- 100,000 a year, one for each cable gland.
- Seals a plastic gland against the cast boss that it screws into. Water jets and oil must not reach the thread.
- Boss: flat milled face, 28 mm across, with a PG16 thread (22.5 mm) at its centre.
- Gland: a hexagon, 27 mm across flats and 30.5 mm across its blunted corners, comes down square on that face and turns as it is tightened, with about 3 N m.
- It may be taken out and refitted.
- −25 to +100 °C.

The gap to fill is a flat ring between a turning hexagon and a milled face, so a flat washer is enough. It is cut from 2 mm NBR sheet on a steel-rule die and needs no mould.

The bore equals the thread's 22.5 mm, so the washer slips on and centres itself. The outside is 29 mm, more than the flats. The sealing band is therefore set by the hexagon: at the flats it is (27 − 22.5) / 2 = 2.25 mm wide, and wider at the corners.

Tightened, the washer gives up about 0.3 mm, or 15 % of its thickness. That takes up small errors of squareness between the gland and the boss.

The model, in FreeCAD:

```python
"""Gland washer."""

import FreeCAD as App
import Part
from FreeCAD import Vector

PG_D = 22.5
WASHER_D = 29
WASHER_T = 2

bore = PG_D
outside = WASHER_D
thickness = WASHER_T

result = Part.makeCylinder(outside / 2, thickness).cut(Part.makeCylinder(bore / 2, thickness))
Part.show(result)
```
